Under a robot's wrist is a window through which the fitter plugs in the last motor. It has to be closed afterwards, and opened again when that motor is changed.

The flat face round the window is 74 mm long and 44 mm wide; its centre is the datum. The window is 44 × 26 mm, its middle 5 mm off the datum along the length. Four M3 threads, 7 mm deep, lie on a rectangle of 64 × 34 mm. A soft foam seal covers the face and is to be squeezed from 1.5 to 1 mm. There is no load beyond the seal's pressure and the odd knock, but every gram here is carried by all the joints before it. Splashes and dust are usual. Make 300 a year.

Nothing here calls for more than a flat sheet: the face is flat and foam needs little pressure. I cut it by laser from 5052 aluminium, then deburr and paint it. At 2 mm thick it weighs about 17 g; the same sheet in steel would weigh nearly three times that, at the end of the arm.

It is 74 mm long like the face but 42 mm wide, so its long edges stay 1 mm inside and don't overhang. The corners have a 2 mm radius.

Four 3.4 mm holes take M3 screws, with 2.3 mm of metal left at the long edges. The screws are 8 mm long, which leaves 5 mm in the thread after cover and seal. The hole pattern is symmetrical, so the fitter can put the cover back either way round.

The model, in build123d:

```python
"""Plug cover. The datum, the centre of the face, lies at (3, 0, -56). The cover's outside looks down, along -z, and it is drawn right on the face, without the seal."""

from typing import NamedTuple
from build123d import *

PITCH = {3: 0.5, 4: 0.7, 5: 0.8, 6: 1, 8: 1.25, 12: 1.75}
CLEAR = {3: 3.4, 4: 4.5, 5: 5.5, 6: 6.6, 8: 9, 12: 13.5}
WRIST_REAR = -34
WRIST_FRONT = 40
PLUG_BOX_W = 44
PLUG_BOX_Z = -56
PLUG_COVER_T = 2
X = Vector(1, 0, 0)
Z = Vector(0, 0, 1)


def level(z, x=0, y=0):
    return Plane((x, y, z), X, Z)


class Holes(NamedTuple):
    """Like holes in one face. The plane lies on their mouths (on the floor of a spot face) and looks out of the piece."""

    kind: str  # plain, tapped, reamed, sunk (countersunk for a screw of size d) or spot
    plane: Plane
    points: list
    d: float
    depth: float
    blind: bool = False
    pitch: float = 0

    def places(self, lift=0):
        return [self.plane.location * Pos(u, v, lift) for u, v in self.points]

    def clearance(self, t, kind="plain"):
        """The holes for these screws in a piece of thickness t that lies on this face."""
        return Holes(kind, self.plane.offset(t), self.points, self.d if kind == "sunk" else CLEAR[self.d], t)

    def spot(self, d, depth):
        return Holes("spot", self.plane, self.points, d, depth)

    def first(self):
        return self._replace(points=self.points[:1])

    def from_behind(self):
        plane = Plane(self.plane.offset(-self.depth).origin, self.plane.x_dir, -self.plane.z_dir)
        return self._replace(plane=plane, points=[(u, -v) for u, v in self.points])


def tapped(plane, points, m, depth, blind=False, pitch=None):
    return Holes("tapped", plane, points, m, depth, blind, pitch or PITCH[m])


def corners(w, h, u=0, v=0):
    return [(u + a * w / 2, v + b * h / 2) for a, b in ((1, 1), (-1, 1), (-1, -1), (1, -1))]


def flipped(plane):
    return Plane(plane.origin, plane.x_dir, -plane.z_dir)


PLUG_COVER_THREADS = tapped(flipped(level(PLUG_BOX_Z, (WRIST_REAR + WRIST_FRONT) / 2)), corners(64, 34), 3, 7, True)


def outline(points):
    """A sketch through (u, v) or (u, v, corner radius)."""
    with BuildSketch() as sketch:
        Polygon(*[p[:2] for p in points], align=None)
        for u, v, radius in (p for p in points if len(p) == 3):
            fillet(sketch.vertices().sort_by_distance((u, v, 0))[0], radius)
    face = sketch.face()
    return face if face.normal_at().Z > 0 else -face


def turned(profile, plane=Plane.XY):
    """A solid of revolution about the plane's normal, through (radius, height) or (radius, height, corner radius)."""
    section = Plane(plane.origin, plane.x_dir, -plane.y_dir) * outline(profile)
    with BuildPart() as part:
        revolve(section, Axis(plane.origin, plane.z_dir))
    return part.part


def prism(sketch, plane, height, taper=0, edge=0):
    """A sketch raised from a plane, with draft and with its top edge rounded."""
    placed = plane * sketch
    with BuildPart() as part:
        extrude(placed, height, taper=taper)
        if edge:
            fillet(part.faces().sort_by(Axis(plane.origin, plane.z_dir * height))[-1].outer_wire().edges(), edge)
    return part.part


def panel(w, h, radius, u=0, v=0):
    return outline([(*p, radius) if radius else p for p in corners(w, h, u, v)])


def drill(*patterns):
    for holes in patterns:
        r, depth = holes.d / 2, holes.depth
        if holes.kind == "spot":
            profile = [(r, 0), (r, depth)]
        elif holes.kind == "sunk":
            head, bore = 1.12 * holes.d, CLEAR[holes.d] / 2
            profile = [(head, 0), (bore, bore - head), (bore, -depth)]
        elif holes.blind:
            core, run_out = (r - holes.pitch / 2, 2.5 * holes.pitch) if holes.pitch else (r - 0.1, 0.8)
            profile = [(r, 0), (r, -depth), (core, -depth), (core, -depth - run_out)]
        else:
            profile = [(r, 0), (r, -depth)]
        tool = turned([(0, 0), *profile, (0, profile[-1][1])])
        add([place * tool for place in holes.places()], mode=Mode.SUBTRACT)


def plate(sketch, plane, t, *holes):
    with BuildPart() as part:
        add(prism(sketch, plane, t))
        drill(*holes)
    return part.part


def lift(threads, gap):
    """A cover stands off its seat by its squeezed gasket."""
    return Pos(gap * threads.plane.z_dir)


result = plate(panel(WRIST_FRONT - WRIST_REAR, PLUG_BOX_W - 2, 2), PLUG_COVER_THREADS.plane, PLUG_COVER_T, PLUG_COVER_THREADS.clearance(PLUG_COVER_T))
```
